- Closes the battery case of a children's toy; EN IEC 62115 wants it opened only with a tool, and its screw must stay with it.
- Datum: middle of the case's lower end, at the rim. x across, y up, z outward.
- Case: 26 wide, walls 1.2. Its top wall starts at y 64.4 and stands 1.2 above the rim. It has two slots at x ±9, each 4.4 wide, from z −1.3 to 0.1.
- Cell: up to 14.5 × 50.5, axis at z −3.5, from y 9.8 to 60.3.
- Screw boss at (−10, 12.7), its mouth bored 2.6. The screw has a 2.2 mm thread 4.5 long, a 1.5 mm neck 5.5 long and a 4.2 mm head.
- Switch lever: 3 × 3 at y 4.8, moving 1.5 each way along x and standing 3.3 above the rim.
- Indoor use, drops from a table. 150,000 a year.

The lid hooks in at the top and is screwed at the bottom, so one screw is enough. Two tabs pass through the 1.2 mm top wall; with 0.1 mm of play the lid slides 1.3 mm to engage. Lips inside the side walls, 0.2 mm clear of them, guide it.

The cell stands 3.75 mm above the rim, so the lid has a hump with a 7.5 mm inner radius about the cell's axis. The hump is long enough to slide shut over a 50.5 mm cell.

The screw hole is 1.75 mm. The 2.2 mm thread is driven through it once, and the thin neck then turns freely while the thread can't fall out. The lid slides flat only before the screw is in. Later the undone screw, even when drawn out, stands 4.5 mm below the lid, in the boss, so the lid's lower end must be lifted 5.6 mm before the lid slides. That tilts it 5°, which the tabs' play in the slots allows.

The lever's window is 7 × 4.9 mm, with extra length upward so that the lid can slide past the lever.

It is moulded in clear ABS, 1.2 mm thick. Tabs and lips stand on the underside, from which the hump is cored too, so the mould needs no slide.

The model, in build123d:

```python
"""Battery lid.

The axes run as in the brief, but the origin lies 49.6 below the case's lower end and 14.3 behind its rim.
"""

import math
from build123d import *

DRAFT = 1  # the lid's edges, lips and tabs
WALL_DRAFT = 0.6  # only a default: each call below gives its own draft
PLAY = 0.2  # between mouldings that slip together
EDGE_R = 0.6
PILOT_D = 1.75
SCREW_HOLE_D = 2.4
CASE_V, CASE_HALF, CASE_WALL, CASE_RIM_W = (49.6, 115.2), 13, 1.2, 14.3
CRADLE_V = (68, 83, 98)
GUIDE_V = (74, 104)
LID_SCREW, LID_TAB_U, LID_TAB_W, LID_SLIDE = (-10, 62.3), 9, 4, 1.3
CELL_MOST_L = 50.5
CELL_ROOM_D = 15
CELL_W = 10.8
CONTACT_V = (58.5, 113.7)
CONTACT_T = 0.4
DIMPLE_H = 0.5
SWITCH_V = 54.4
SWITCH_LEVER = (3, 3, 5)
SWITCH_TRAVEL = 3
CELL_V = CONTACT_V[0] + CONTACT_T + DIMPLE_H  # where its positive end bears
UP = (Align.CENTER, Align.CENTER, Align.MIN)
CUT = Mode.SUBTRACT


def tan(degrees):
    return math.tan(math.radians(degrees))


def post(spots, d, root, tip, mode=Mode.ADD, draft=DRAFT):
    """Round bosses or cored holes along z, of diameter d at the root and narrower at the tip."""
    length = abs(tip - root)
    with Locations(*[Location((u, v, root), (0 if tip > root else 180, 0, 0)) for u, v in spots]):
        if draft:
            Cone(d / 2, d / 2 - length * tan(draft), length, align=UP, mode=mode)
        else:
            Cylinder(d / 2, length, align=UP, mode=mode)


def bore(spots, d, start, end):
    """Holes formed by plain core pins."""
    post(spots, d, start, end, CUT, 0)


def rise(sketch, root, tip, mode=Mode.ADD, draft=WALL_DRAFT):
    """A sketch drawn out along z from root to tip, with draft."""
    for face in sketch.faces():
        solid = Solid.extrude_taper(face if face.normal_at().Z > 0 else -face, (0, 0, abs(tip - root)), draft)
        add(Pos(0, 0, root) * (solid if tip > root else solid.mirror(Plane.XY)), mode=mode)


def slab(u0, u1, v0, v1, root, tip, mode=Mode.ADD, draft=WALL_DRAFT):
    """A rectangular wall or pocket along z, with draft."""
    with BuildSketch() as plan:
        with Locations(((u0 + u1) / 2, (v0 + v1) / 2)):
            Rectangle(abs(u1 - u0), abs(v1 - v0))
    rise(plan.sketch, root, tip, mode, draft)


def lid_hump(inset):
    """The lid's hump over the cell: its outside, or with inset the room in it."""
    radius = CELL_ROOM_D / 2 + CASE_WALL - inset
    slope = 1
    v0, v1 = CELL_V - 1.4 + inset, CELL_V + CELL_MOST_L + LID_SLIDE + PLAY + slope + CASE_WALL - inset
    with BuildPart() as hump:
        with BuildSketch(Plane.XY.offset(CELL_W)):
            Polygon((0, v0), (radius, v0 + slope), (radius, v1 - slope), (0, v1), align=None)
        revolve(axis=Axis((0, 0, CELL_W), (0, 1, 0)))
        split(bisect_by=Plane.XY.offset(CASE_RIM_W))
    return hump.part


end = CASE_V[1] - CASE_WALL - 0.1
with BuildPart() as lid:
    slab(-CASE_HALF, CASE_HALF, CASE_V[0], end, CASE_RIM_W, CASE_RIM_W + CASE_WALL, draft=DRAFT)
    fillet(lid.edges().group_by(Axis.Z)[-1].sort_by(Axis.Y)[:-1], EDGE_R)
    add(lid_hump(0))
    add(lid_hump(CASE_WALL), mode=CUT)
    for side in (-1, 1):  # locating lips and hooks
        edge = CASE_HALF - CASE_WALL - PLAY
        slab(side * (edge - 1), side * edge, CRADLE_V[0], GUIDE_V[1], CASE_RIM_W, CASE_RIM_W - CASE_WALL, draft=DRAFT)
        slab(side * LID_TAB_U - LID_TAB_W / 2, side * LID_TAB_U + LID_TAB_W / 2, end - 2.5, CASE_V[1], CASE_RIM_W, CASE_RIM_W - CASE_WALL, draft=DRAFT)
    bore([LID_SCREW], PILOT_D, CASE_RIM_W, CASE_RIM_W + CASE_WALL)  # the screw's thread is driven through once, and its neck then stays in it
    post([LID_SCREW], SCREW_HOLE_D, CASE_RIM_W + CASE_WALL, CASE_RIM_W + CASE_WALL - 0.4, CUT, 45)
    half = (SWITCH_LEVER[0] + SWITCH_TRAVEL + 1) / 2
    slab(-half, half, SWITCH_V - SWITCH_LEVER[1] / 2 - 0.4, SWITCH_V + SWITCH_LEVER[1] / 2 + 1.5, CASE_RIM_W, CASE_RIM_W + CASE_WALL, CUT, 0)

result = lid.part
```
